- Brings the drive from a toy's rear axle up through the figure to a propeller on its hat.
- Lengths run along the shaft from the rear axle's centre.
- Foot bearing: a 1.9 mm hole in 0.5 mm plate, from 4.0 to 4.5 mm. Below it a gear's hub turns with the rear axle, and reaches up to 2.0 mm.
- Pinion: bore 1.72 mm, pressed on from below, from 4.6 to 11.0 mm. Its teeth, 5.2 to 8.2 mm, must keep covering a crown wheel's rim at 6.5 to 7.3 mm.
- Upper bearing: a 2.3 mm hole in the hat's tip, whose underside is at about 175 mm. The figure and its hat are two halves, which close round the shaft once pinion and bush are on.
- Propeller bush: a blind bore of 1.98 mm, pressed on from above, from 181 to 185 mm.
- Up to 1,500 rpm and 1.1 N mm. People will lift the toy, 1.2 N, by its propeller.
- Yearly need: 30,000.

The torque is tiny; length and assembly set the design. A 2 mm wire of C10C fits the upper bearing with 0.3 mm of play.

Pressing the bush on against the foot would load a column some 180 mm long, which buckles at π²EI/L² = about 50 N. So a collar of 3.4 mm is upset at 173.4 to 174.2 mm, close under the bush, and an anvil backs the press there. The same collar catches under the hat when the toy is lifted by its propeller. It allows about 0.7 mm of lift, and the pinion's teeth still cover the crown.

The foot is reduced to 1.8 mm up to 10.7 mm. This makes a shoulder that sets the pinion's height, and the end runs in the 1.9 mm hole. Knurls are rolled under pinion and bush, and both ends are chamfered.

CAD program (CadQuery, mm):

```python
"""Propeller shaft. Its knurls are not drawn."""

import cadquery as cq

WIRE, WIRE_POINT = 2, 0.3  # axles and shafts, and the chamfer at their ends
SEAT_D = 1.8
SEAT_CONE = 0.2
TOP_HUB = 11
SHAFT_FOOT = 2.4  # this and the next lengths run from the rear axle
HUB_TOP = 185
SHAFT_COLLAR = (3.4, 173.4, 174.2)  # diameter, from, to: under the hat it keeps the shaft in, and it backs the bush's press


def shaft_profile(*lengths):
    """Half the section of a shaft, from its lengths (diameter, from, to); both ends are pointed."""
    rim = [(diameter / 2, z) for diameter, *ends in lengths for z in ends]
    (r0, z0), (r1, z1) = rim[0], rim[-1]
    return [(0, z0), (r0 - WIRE_POINT, z0), (r0, z0 + WIRE_POINT), *rim[1:-1], (r1, z1 - WIRE_POINT), (r1 - WIRE_POINT, z1), (0, z1)]


PROPELLER_SHAFT = shaft_profile((SEAT_D, SHAFT_FOOT, TOP_HUB - WIRE_POINT), (WIRE, TOP_HUB - WIRE_POINT + SEAT_CONE, SHAFT_COLLAR[1]), SHAFT_COLLAR, (WIRE, SHAFT_COLLAR[2], HUB_TOP))

result = cq.Workplane("XZ").polyline(PROPELLER_SHAFT).close().revolve(360, (0, 0), (0, 1))
```
